- The arm that comes loose with a servo and links its shaft to push rods. The customer picks the hole and the direction, so it should offer several of each.
- Datum: end of the shaft, heights upward.
- Shaft: 25-tooth spline, 5.9 mm over the tips and 5.3 at the roots, full down to -4.1. The case's boss, 13.8 mm across, is at -4.3 and must not be touched.
- An M3 x 6 screw with a head 5.7 across and 1.65 high holds it; at least 4 mm of thread must engage.
- Rods of 1.4 mm wire. The outermost hole is at least 15 mm out.
- Load: 10 kg at that hole for good, and 6.7 N m for 0.6 s whenever the servo stalls. No play on the spline.
- Screw head included, it may rise 5 mm above the shaft's end.
- Cheap: 1,500 a year, with little money for tools.

Ten kilograms on the outer hole is a modest load. A moulding in PA6-GF30 bears it, and costs far less than a milled arm, but it does not bear a stall: see the end. So the horn is milled from aluminium 7075-T6. Four arms give the choice of direction. Each has four holes of 1.5 mm at a pitch of 3. One pair starts at 7.5 mm and the other at 7, which gives eight lever lengths, up to 16.5.

The arms are 2.3 thick and widen toward the hub. At its edge 98 N x 11 mm / 29.7 mm³ makes 36 MPa, and the material yields at about 500.

The hub is 11 mm across, with a socket 3.9 deep, so it stops 0.4 short of the boss. The socket is 0.005 mm under the spline on every radius: a push fit without play, which the horn screw draws home. Nylon would take twice that grip, but aluminium gives less. The screw bears on a 1.1 mm web and reaches 4.9 mm into the shaft.

The socket is broached. The broach can't cut right up to the web, so a groove 6.2 across is cut first, in the socket's last 0.5 mm, where the spline's end is chamfered anyway.

The stall decides the material. 6.7 N m at 16.5 mm is 406 N, and 406 N x 11 mm / 29.7 mm³ makes 150 MPa, 40 more than PA6-GF30 has. Thicker arms alone would not save a moulding, as the socket's teeth then bear about 100 MPa too. The aluminium yields at more than three times the 150. Each horn costs more than a moulding, but needs no mould, only a broach.

The part in FreeCAD (millimetres):

```python
"""Horn, milled from aluminium 7075-T6. z = 0 is the open end of the hub, 3.9 below the end of the shaft."""

import math
import FreeCAD as App
import Part
from FreeCAD import Vector

SMALL_LEAD_IN = 0.2
SPLINE_TEETH = 25
SPLINE_D = 5.9
SPLINE_ROOT_D = 5.3
HORN_ARMS, HORN_HOLES, HORN_HOLE_PITCH, HORN_HOLE_D = ((19.5, 7.5), (19, 7)), 4, 3, 1.5
HORN_T, HORN_TAPER, HORN_TIP_R, HORN_CROTCH_R, HORN_RIM_D, HORN_RIM_H, HORN_EDGE_R = 2.3, 8, 2.8, 1.2, 8.2, 0.3, 0.25
HORN_H, HORN_HUB_D, HORN_SOCKET_H, HORN_WEB, HORN_WELL_D, HORN_BORE = 5.8, 11, 3.9, 1.1, 6.2, 3.2
HORN_GRIP, HORN_MOUTH_H = 0.005, 0.5  # the socket is that much under the spline on every radius: a push fit
HORN_GROOVE_D, HORN_GROOVE_H = 6.2, 0.5  # the socket's broach runs out into it, short of the web

Z_AXIS = Vector(0, 0, 1)


def serration(less=0.0):
    """The spline's outline: right-angled vee grooves, one of them on +X; less takes that much off every radius."""
    outline = Part.Face(Part.Wire(Part.makeCircle(SPLINE_D / 2 - less)))
    root = SPLINE_ROOT_D / 2 - less
    vee = Part.Face(Part.makePolygon([
        Vector(root, 0, 0),
        Vector(root + 0.35, -0.35, 0),
        Vector(root + 0.35, 0.35, 0),
        Vector(root, 0, 0),
    ]))
    return outline.cut([vee.rotated(Vector(), Z_AXIS, n * 360 / SPLINE_TEETH) for n in range(SPLINE_TEETH)])


def horn_plate():
    arms = []
    for k in range(4):
        tip = HORN_ARMS[k % 2][0] - HORN_TIP_R
        angle = math.radians(90 - HORN_TAPER)
        x = tip + HORN_TIP_R * math.cos(angle)
        y = HORN_TIP_R * math.sin(angle)
        root = y + x * math.tan(math.radians(HORN_TAPER))
        end = Part.Arc(Vector(x, -y, 0), Vector(tip + HORN_TIP_R, 0, 0), Vector(x, y, 0)).toShape()
        sides = Part.makePolygon([Vector(x, y, 0), Vector(0, root, 0), Vector(0, -root, 0), Vector(x, -y, 0)])
        arm = Part.Face(Part.Wire([end] + sides.Edges)).extrude(Vector(0, 0, HORN_T))
        arms.append(arm.rotated(Vector(), Z_AXIS, 90 * k))
    plate = arms[0].multiFuse(arms[1:]).removeSplitter()
    # The upright edges nearest the axis are the crotches between the arms
    upright = [e for e in plate.Edges if abs(e.CenterOfMass.z - HORN_T / 2) < 0.01]
    upright.sort(key=lambda e: math.hypot(e.CenterOfMass.x, e.CenterOfMass.y))
    return plate.makeFillet(HORN_CROTCH_R, upright[:4])


arms_z = HORN_H - HORN_T
horn = horn_plate().translated(Vector(0, 0, arms_z))
horn = horn.makeFillet(HORN_EDGE_R, [e for e in horn.Edges if e.CenterOfMass.z > HORN_H - 0.01])
holes = []
for k in range(4):
    for n in range(HORN_HOLES):
        hole = Part.makeCylinder(HORN_HOLE_D / 2, HORN_T + 2, Vector(HORN_ARMS[k % 2][1] + n * HORN_HOLE_PITCH, 0, arms_z - 1))
        holes.append(hole.rotated(Vector(), Z_AXIS, 90 * k))
horn = horn.cut(holes)

rim_z = HORN_H + HORN_RIM_H
well_z = HORN_SOCKET_H + HORN_WEB
horn = horn.fuse(Part.makeCylinder(HORN_RIM_D / 2, HORN_RIM_H, Vector(0, 0, HORN_H))).removeSplitter()
horn = horn.cut(Part.makeCylinder(HORN_WELL_D / 2, rim_z - well_z + 1, Vector(0, 0, well_z)))
horn = horn.makeFillet(HORN_EDGE_R, [e for e in horn.Edges if e.CenterOfMass.z > rim_z - 0.01])

# Hub with its socket for the 25-tooth spline
horn = horn.fuse(Part.makeCylinder(HORN_HUB_D / 2, arms_z)).removeSplitter()
horn = horn.cut(serration(HORN_GRIP).extrude(Vector(0, 0, HORN_SOCKET_H)))
horn = horn.cut(Part.makeCylinder(HORN_GROOVE_D / 2, HORN_GROOVE_H, Vector(0, 0, HORN_SOCKET_H - HORN_GROOVE_H)))
horn = horn.cut(Part.makeCone(SPLINE_D / 2 + SMALL_LEAD_IN, SPLINE_ROOT_D / 2 - SMALL_LEAD_IN, HORN_MOUTH_H))
horn = horn.cut(Part.makeCylinder(HORN_BORE / 2, rim_z))

result = horn.removeSplitter()
Part.show(result)
```
